This cap closes the top of a solenoid claw, hangs it from its cord and acts as the magnet's fixed pole. Heights are measured down from the cap's top.

- The steel housing begins at 6 mm: 30 mm outside, 27.5 mm bore. Three M3 screws pass through it at 9.5 mm, 120 degrees apart.
- The coil starts at 13 mm and has a 14.3 mm bore.
- The plunger rises 12 mm to close the claw. Its top is a tapered cup, 12.4 mm wide at the rim, 8.9 mm at the floor and 12 mm deep. With the claw open, the rim is at 31 mm. A 1 mm washer lies on the cup's floor.
- A 5 mm return spring pushes between plunger and cap.
- The cord is 1.5 mm, with a 4 mm knot.

The hoist can pull 23 N. The magnet must pull evenly over the whole stroke. 1,200 a year.

An even pull is what shapes this part. Flat pole faces would start a full stroke apart. I give the pole a cone instead, 12 mm tapering to 8.5 mm over 12 mm, that enters the plunger's cup. With the claw open, cone tip and cup rim are only about 2 mm apart.

The cap has to carry the magnet's flux, so it is steel in one piece, turned from free-cutting bar and chrome plated. A 27.44 mm spigot centres it in the housing. Three M3 threads in the spigot take the radial screws, which also carry the claw's weight.

The cord comes through a 2 mm hole and its knot sits in a 4 mm bore below, so the pull is central and nothing stands out on top. At the tip, the bore widens to 5.5 mm for 3 mm and seats the spring. The cone ends 30 mm down, so the washer meets it after exactly 12 mm.

CAD program (build123d, mm):

```python
"""Claw cap. Its cone is the solenoid's fixed pole; the cord's knot and the spring sit inside."""

import math
from build123d import *

PLAY = 0.06
HOUSING_D = 30
HOUSING_BORE = 27.5
CAP_T = 6
SPIGOT_L = 7
POLE_L = 17
CAP_SCREW_Z = -9.5
CORE_D = 14
CONE_DS = (8.5, 12)
CONE_L = 12
SPRING_BORE = 5.5
SPRING_SEATS = (3, 10)
COLLAR_D = 38
FINGER_TURNS = (10, 130, 250)
Z_POLE = -CAP_T - SPIGOT_L - POLE_L
CUT = Mode.SUBTRACT
X, Y, Z = Vector(1, 0, 0), Vector(0, 1, 0), Vector(0, 0, 1)


def across(axis, value):
    """The sketch plane square to an axis: (y, z) for x, (x, z) for y, (x, y) for z."""
    return {"x": Plane.YZ.offset(value), "y": Plane.XZ.offset(-value), "z": Plane.XY.offset(value)}[axis]


def prism(shape, axis, start, end, mode=Mode.ADD):
    """Extrudes a flat sketch from one station on an axis to another."""
    extrude(across(axis, start) * shape, amount=abs(end - start), dir={"x": X, "y": Y, "z": Z}[axis] * math.copysign(1, end - start), mode=mode)


def rounds(axis, start, end, d, centres=((0, 0),), mode=Mode.ADD):
    with BuildSketch() as sketch:
        with Locations(*centres):
            Circle(d / 2)
    prism(sketch.sketch, axis, start, end, mode)


def holes(axis, start, end, d, centres=((0, 0),)):
    rounds(axis, start, end, d, centres, CUT)


def turned(*profile, mode=Mode.ADD):
    """Revolves a profile of (diameter, z) about the z axis."""
    with BuildSketch(Plane.XZ) as sketch:
        Polygon(*[(d / 2, z) for d, z in profile], align=None)
    revolve(sketch.sketch, Axis.Z, mode=mode)


SPIGOT_D = HOUSING_BORE - PLAY
KNOT_D = 4
CORD_HOLE = 2
KNOT_Z = -4


def radial_holes(d, z, inner, turns):
    for turn in turns:
        with BuildSketch(Plane((0, 0, z), z_dir=X.rotate(Axis.Z, turn)).offset(inner)) as sketch:
            Circle(d / 2)
        extrude(sketch.sketch, amount=COLLAR_D / 2 - inner, mode=CUT)


CAP_THREAD, CAP_DRILL = 5, 7
POLE_PROFILE = [(CONE_DS[0], Z_POLE), (CONE_DS[1], Z_POLE + CONE_L), (CORE_D, Z_POLE + CONE_L)]

spigot = -CAP_T - SPIGOT_L
with BuildPart() as part:
    turned((0, 0), (HOUSING_D - 4, 0), (HOUSING_D, -2), (HOUSING_D, -CAP_T), (SPIGOT_D, -CAP_T), (SPIGOT_D, spigot + 0.4), (SPIGOT_D - 0.8, spigot), (CORE_D, spigot), *POLE_PROFILE[::-1], (0, Z_POLE))
    holes("z", Z_POLE, Z_POLE + SPRING_SEATS[0], SPRING_BORE)
    holes("z", Z_POLE, KNOT_Z, KNOT_D)
    holes("z", KNOT_Z, 0, CORD_HOLE)
    radial_holes(3, CAP_SCREW_Z, SPIGOT_D / 2 - CAP_THREAD, FINGER_TURNS)  # tapped M3
    radial_holes(2.5, CAP_SCREW_Z, SPIGOT_D / 2 - CAP_DRILL, FINGER_TURNS)

result = part.part
```
